Current of 2 A passes through this terminal from a circuit board to a transformer lead, which is wrapped round it and dip soldered at 350 °C. Measured from the board's top face, its upper end sits in a round blind hole in a glass-filled PBT body, 0.85 ±0.02 mm across, with its mouth, countersunk to 1.1 mm across, at +3.1 mm and its floor at +6.6 mm; its lower end passes a 1.6 mm hole in the 1.6 mm board and must stand out at least 1 mm below. It must resist a 10 N pull out of the body and keep the lead from slipping before soldering, and 6.5 million are needed a year.

At 6.5 million a year the terminal should be a plain cut length. It is drawn phosphor bronze wire, plated with tin over nickel on the reel, then straightened and cut.

The section is 0.7 mm square with 0.05 mm corner radii, so it measures 0.95 mm over the corners. In the 0.85 mm hole each corner bites about 0.05 mm while the flats stay clear. Round 0.7 mm wire would fall out. The corners also grip the wrapped lead, and they pass the board hole with 0.65 mm to spare.

A length of 10.0 mm from the hole's floor puts the tip 3.4 mm below the board's top face, 1.8 mm out of the underside. Current density is 2 / 0.49 = 4.1 A/mm².

There is no head or shoulder, so either end can go in first. The cut ends are bare bronze; solder wets the plated sides. The 10 N pull must be tested before and after soldering.

CAD program (build123d, mm):

```python
"""Pin, upright, with its lower tip at z = 0, which is 3.4 mm below the board's top face."""

from build123d import *

PIN_W, PIN_CORNER_R = 0.7, 0.05  # drawn square wire, 0.95 over its corners
PIN_L = 10.0

with BuildPart() as pin:
    with BuildSketch():
        RectangleRounded(PIN_W, PIN_W, PIN_CORNER_R)
    extrude(amount=PIN_L)

result = pin.part
```
